The turning top of a shelf-lifting robot carries 600 kg, which acts up to 50 mm off centre, or 130 in a stop. Heights are from the top face of the slewing ring that it stands on.

- Ring: bore 331, twelve M8 threads on a 360 circle.
- Twelve rubber pads, between radii 229 and 329, take the shelf's flat underside. Their seat is at +25.
- Inside radius 155 stay clear, for screw heads and a camera's view. A 432 mm cover, held by six M4 screws on a 416 circle, lies on top.
- Below, fixed parts reach +3 out to radius 243, and a thin skirt of radius 332 reaches +11.
- The surrounding shell has an opening of radius 339.
- A steel target at radius 225 must pass a sensor whose top is at +3, with a 2 mm gap.
- Provide for three M10 lifting eyes.
- 1,500 a year.

Most of this disc overhangs the ring, so it must be stiff and light. I cast it in A356 and mill the top and the ring's seat.

The hub is 25 mm thick at the bolts, whose heads are sunk. A 3 mm spigot of 330.8 mm centres it in the ring. Outside, a 7 mm skin runs to a 12 mm deep rim at radius 336, which leaves 3 mm to the shell and 2 mm over the skirt.

Twelve tapered ribs carry the overhang. Together they take 5.9 × 85 = 500 N m, or 42 N m each. With its share of skin each is more than four times as stiff as the skin alone. The rib's edge sees about 47 MPa, and about 90 on the heavy side in a stop. Heat-treated A356 yields at about 165.

The ribs start at +6, clear of the parts below. A small boss, faced at +9, holds a screw whose 4 mm head is the sensor's target.

CAD program (build123d, mm):

```python
"""Table. z runs up from the floor, with the lift down; the ring's top face, from which the brief measures, is at z = 245."""

import math
from build123d import *

LOW = (Align.CENTER, Align.CENTER, Align.MIN)
HIGH = (Align.CENTER, Align.CENTER, Align.MAX)
CLEAR = {3: 3.4, 4: 4.5, 5: 5.5, 6: 6.6, 8: 9, 10: 11}  # clearance holes, ISO 273


def polar(r, angle):
    return r * math.cos(math.radians(angle)), r * math.sin(math.radians(angle))


def circle_of(d, count, start=0):
    return [polar(d / 2, start + 360 * k / count) for k in range(count)]


TABLE_R, TABLE_Z, TABLE_RIM = 336, 270, 12
TABLE_ANGLE = 6
PADS = 12
HUB_SCREW_R = 208
CHANNELS = 6
EYE_HOLES = circle_of(360, 3)  # M10, for lifting eyes, under the hub cover
HEAD_ROOM = (15, 8)
FRAME_Z = 200
FRAME_T = 12
RACE_R, RING_BORE_R, RING_PCD, RING_BOLTS = 165, 136, (296, 360), (8, 12)
FRAME_TOP, RING_SEAT = FRAME_Z + FRAME_T, (RING_BORE_R - 0.04, RACE_R + 1, 2)  # milled into the frame: its pilot's radius, outer radius, depth
RING_Z = FRAME_TOP - RING_SEAT[2]
RING_STEP = 7
OUTER_RING_H = 28
TABLE_SEAT_Z, TABLE_SEAT_R, TABLE_SKIN, TABLE_RIB_Z = RING_Z + RING_STEP + OUTER_RING_H, (158, 194), 7, 251
HOME_R = 225
HOME_ANGLE = 66
HOME_Z = 254


def turned(profile):
    """A round piece about z from its half section (r, z)."""
    with BuildPart() as body:
        with BuildSketch(Plane.XZ):
            with BuildLine():
                Polyline(*profile, close=True)
            make_face()
        revolve(axis=Axis.Z)
    return body.part


def table_casting(stock=0):
    """Hub, spigot, skin, rim, ribs and the target's boss, before the holes are drilled and the boss is faced; with stock, as it is cast."""
    under, (inner, outer) = TABLE_Z - TABLE_SKIN, TABLE_SEAT_R
    seat = [(outer - 0.1, TABLE_SEAT_Z - 3)] if stock else [(outer, TABLE_SEAT_Z), (RACE_R + 0.4, TABLE_SEAT_Z), (RACE_R + 0.4, TABLE_SEAT_Z - 3)]
    top = [(inner - stock, TABLE_Z + stock), (TABLE_R + 0.1, TABLE_Z + stock)] if stock else [(inner, TABLE_Z)]
    with BuildPart() as table:
        add(turned([*top, (TABLE_R, TABLE_Z), (TABLE_R - 0.3, TABLE_Z - TABLE_RIM), (TABLE_R - 8, TABLE_Z - TABLE_RIM), (TABLE_R - 11, under),
                    (outer + 4, under), (outer + 0.5, under - 3), *seat, (inner - stock / 2, TABLE_SEAT_Z - 3)]))
        with BuildPart(mode=Mode.PRIVATE) as rib:
            for r, z in ((outer - 2, TABLE_RIB_Z), (TABLE_R - 6, TABLE_Z - TABLE_RIM + 0.5)):
                with BuildSketch(Plane.YZ.offset(r)):
                    Polygon((-4, z), (4, z), (5, under + 1), (-5, under + 1), align=None)
            loft(ruled=True)
        with PolarLocations(0, PADS):
            add(rib.part)
        with Locations((*polar(HOME_R, HOME_ANGLE - TABLE_ANGLE), HOME_Z - 2)):
            Cone(8, 9, under + 3 - HOME_Z, align=LOW)
    return table.part


with BuildPart() as table:
    add(table_casting())
    chamfer(table.edges().filter_by(GeomType.CIRCLE).group_by(Axis.Z)[-1].sort_by(SortBy.RADIUS)[-1], 0.8)
    with Locations((0, 0, TABLE_Z)):
        with PolarLocations(RING_PCD[1] / 2, RING_BOLTS[1], 15):
            CounterBoreHole(CLEAR[8] / 2, HEAD_ROOM[0] / 2, HEAD_ROOM[1] + 1)
        with PolarLocations(HUB_SCREW_R, CHANNELS, 30):
            Hole(2, 11)
        with Locations(EYE_HOLES):
            Hole(5)
    with Locations((*polar(HOME_R, HOME_ANGLE - TABLE_ANGLE), HOME_Z)):
        Cylinder(10, 5, align=HIGH, mode=Mode.SUBTRACT)
        Hole(3, 12)  # for the home switch's target

result = table.part
```
